At the stern of an underwater vehicle an echo sounder looks straight up. Its plastic clamp needs something to stand it off from the aft beam.

The datum is the middle of the beam's top face, with x forward. The beam is 60 mm wide and runs across the vehicle. It has M6 slots at x = −15 and +15 mm. The clamp's flat back, 150 mm wide and 50 mm high, stands upright at x = 55 mm, between heights of 60 and 110 mm. It has two M6 threads, 66 mm either side of the centre line, at a height of 85 mm.

Clamp and sounder weigh 3.3 kg, centred 67 mm ahead of that back. The float around them leaves a slot 200 mm wide and 150 mm high. Expect knocks on deck and salt water. Five a year.

Two flat faces at a right angle make this an L from one sheet. I choose 5052, which bends well and stands sea water, 6 mm thick with a 10 mm inside radius.

The foot covers the beam and runs on to x = 55 mm, where the upright's front face meets the clamp. The upright is 104 mm high, which leaves 19 mm above the screws' centres. At 150 mm it is as wide as the clamp and clears the float by 25 mm a side.

At the beam's front edge the sounder hangs 92 mm out: 3.3 × 9.81 × 0.092 = 3 N m. On a section of 150 × 6 mm that is 3 MPa, so there is a large reserve for knocks.

Four M6 screws hold the foot, two in each slot, 45 mm either side of the centre. The laser cuts all six holes in the flat blank.

The part in CadQuery (millimetres):

```python
"""Sonar bracket."""

import cadquery as cq

BOTH = (-1, 1)  # starboard and port
CLEAR = {3: 3.4, 4: 4.5, 5: 5.5, 6: 6.6, 8: 9, 10: 11, 12: 13, 20: 22}  # clearance holes
BEAM = 60
SLOT_OFF = 15
HALF = BEAM / 2
END_X = 970
UPPER_Z = 900
ROOF = UPPER_Z - HALF
PLATE_T = 6
BRACKET_BEND_R = 10
SONAR_X = -848
SONAR_TOP = 980
HOLDER = (67, 150, 50)
HOLDER_SCREW = 66
SONAR_BRACKET_SCREW = 45

SONAR_BACK = SONAR_X - HOLDER[0] + END_X  # the bracket's upright, from the middle of the end beam
SONAR_BRACKET_H = SONAR_TOP - ROOF - 6

bend = BRACKET_BEND_R + PLATE_T  # outer radius of the bend

part = (
    cq.Workplane("XZ")
    .moveTo(-HALF, 0)
    .lineTo(SONAR_BACK - bend, 0)
    .tangentArcPoint((SONAR_BACK, bend), relative=False)
    .lineTo(SONAR_BACK, SONAR_BRACKET_H)
    .lineTo(SONAR_BACK - PLATE_T, SONAR_BRACKET_H)
    .lineTo(SONAR_BACK - PLATE_T, bend)
    .tangentArcPoint((SONAR_BACK - bend, PLATE_T), relative=False)
    .lineTo(-HALF, PLATE_T)
    .close()
    .extrude(HOLDER[1] / 2, both=True)
)

# screws into the end beam
part = (
    part.copyWorkplane(cq.Workplane("XY"))
    .rarray(2 * SLOT_OFF, 2 * SONAR_BRACKET_SCREW, 2, 2)
    .circle(CLEAR[6] / 2)
    .cutBlind(PLATE_T)
)

# screws into the sonar holder
part = (
    part.copyWorkplane(cq.Workplane("YZ", origin=(SONAR_BACK, 0, 0)))
    .pushPoints([(i * HOLDER_SCREW, SONAR_TOP - ROOF - HOLDER[2] / 2) for i in BOTH])
    .circle(CLEAR[6] / 2)
    .cutBlind(-PLATE_T)
)

result = part
```
